A robot taps rotor blades with a solenoid hammer, and this part stands it on the tool plate. Datum: the plate's face on the hammer's axis; z outwards, mm. The plate has four M5 threads on a circle of 84 and, between them, two 6 mm pins on the same circle.

The hammer's nose piece closes the far end: a spigot of 43.96 from z 119 to 133, with a 55 mm collar beyond it. The solenoid, 38 across, hangs from that spigot back to z 55. Its 5 mm lead must come out sideways, in a grommet for a 9 mm hole. Two screw heads, 13 across, lie 57 from the axis and must stay reachable. The nose must come out for service. The solenoid pushes with at most 40 N. Every gram counts at the arm's end. Twenty a year.

Forty newtons would let a thin tube do; the wall is set by threads instead. Two M5 set screws at z 125 grip the nose's spigot from the sides, and a 10 mm wall gives each of them two diameters of thread. So the body is 64 mm across there, with a straight bore of 44 from end to end. The nose's collar rests on the rim at z 133. The bore leaves 3 mm round the solenoid.

The threads need that wall only near z 125. Kept all the way down, it would bring the part to about 730 g, some 240 g more than it must weigh. So the body is turned down to 50 mm across from z 45 to 115, and the part weighs about 490 g: the 3 mm wall left there has a section of 443 mm², on which 40 N is only 0.1 MPa. Below z 45 the body is 64 across again, for the lead's grommet, which sits 6 mm deep in the wall.

The foot is 100 mm across and 10 thick. It carries the four screws and two pins, and stops just short of the neighbouring screw heads, whose near edges are 50.5 mm from the axis. The pins put the hammer back in the same place after service.

The lead leaves through a 9 mm hole at z 34, behind the solenoid.

It is turned and bored from 6061-T6, for its low weight, and the cross holes are drilled in a jig.

CAD program (build123d, mm):

```python
"""Hammer holder."""

import math
from collections import namedtuple
from build123d import *

def circle_of(across, count, start=0, centre=(0, 0)):
    turns = [math.radians(start + 360 * k / count) for k in range(count)]
    return [(centre[0] + across / 2 * math.cos(t), centre[1] + across / 2 * math.sin(t)) for t in turns]


Thread = namedtuple("Thread", "pitch clear sink head key")
SCREW = {3: Thread(0.5, 3.4, 6.5, 5.5, 2.5), 4: Thread(0.7, 4.5, 8, 7, 3), 5: Thread(0.8, 5.5, 10, 8.5, 4), 6: Thread(1, 6.6, 11, 10, 5),
         8: Thread(1.25, 9, 14, 13, 6), 10: Thread(1.5, 11, 18, 16, 8), 12: Thread(1.75, 13.5, 20, 18, 10), 16: Thread(2, 17.5, 26, 24, 14),
         20: Thread(2.5, 22, 33, 30, 17)}
HAMMER_SCREWS = circle_of(84, 4, 45)
HAMMER_DOWELS = circle_of(84, 2)
HOLDER_D, HOLDER_FOOT, HOLDER_BORE, HOLDER_TOP, HOLDER_PORT = 64, (100, 10), 44, 133, 34
WAIST_D, WAIST_Z = 50, (45, 115)  # turned down between the lead's hole and the set screws' threads, to save weight
GROMMET = 9
DOWN = (Align.CENTER, Align.CENTER, Align.MAX)
CUT = Mode.SUBTRACT


def spots(way, level, points=((0, 0),)):
    """Places on the face that looks along way, such as "-Y", with their z out of it; points are the other two coordinates."""
    k = "XYZ".index(way[1])
    normal = [(1 if way[0] == "+" else -1) * (i == k) for i in range(3)]
    return [Plane((*p[:k], level, *p[k:]), (0, 1, 0) if k == 0 else (1, 0, 0), normal).location for p in points]


def spot(way, level, point=(0, 0)):
    return spots(way, level, [point])[0]


def drill(places, d, depth):
    with Locations(*places):
        Cylinder(d / 2, depth, align=DOWN, mode=CUT)


def half_section(points):
    """Points (diameter, z), or (diameter, z, chamfer), as a closed outline of (radius, z)."""
    plain, out = [Vector(p[0] / 2, p[1]) for p in points], []
    for k, p in enumerate(points):
        near = (plain[k - 1], plain[(k + 1) % len(plain)])
        out += [plain[k] + (q - plain[k]).normalized() * p[2] for q in near] if len(p) > 2 else [plain[k]]
    return [(v.X, v.Y) for v in out]


def turned(points):
    with BuildPart() as piece:
        with BuildSketch(Plane.XZ):
            Polygon(*half_section(points), align=None)
        revolve(axis=Axis.Z)
    return piece.part


HOLDER = [(HOLDER_BORE, 0, 0.8), (HOLDER_FOOT[0], 0, 0.5), (HOLDER_FOOT[0], HOLDER_FOOT[1], 1), (HOLDER_D, HOLDER_FOOT[1]),
          (HOLDER_D, WAIST_Z[0], 0.5), (WAIST_D, WAIST_Z[0]), (WAIST_D, WAIST_Z[1]), (HOLDER_D, WAIST_Z[1], 0.5), (HOLDER_D, HOLDER_TOP, 2), (HOLDER_BORE, HOLDER_TOP, 0.8)]
HOLDER_SCREWS = [spot(way, s * HOLDER_D / 2, (0, HOLDER_TOP - 8)) for way, s in (("+X", 1), ("-X", -1))]

with BuildPart() as holder:
    add(turned(HOLDER))
    drill(spots("+Z", HOLDER_FOOT[1], HAMMER_SCREWS), SCREW[5].clear, HOLDER_FOOT[1])
    drill(spots("+Z", HOLDER_FOOT[1], HAMMER_DOWELS), 6, HOLDER_FOOT[1])
    drill(HOLDER_SCREWS, 5, 12)
    drill(spots("+X", HOLDER_D / 2, [(0, HOLDER_PORT)]), GROMMET, 12)

result = holder.part
```
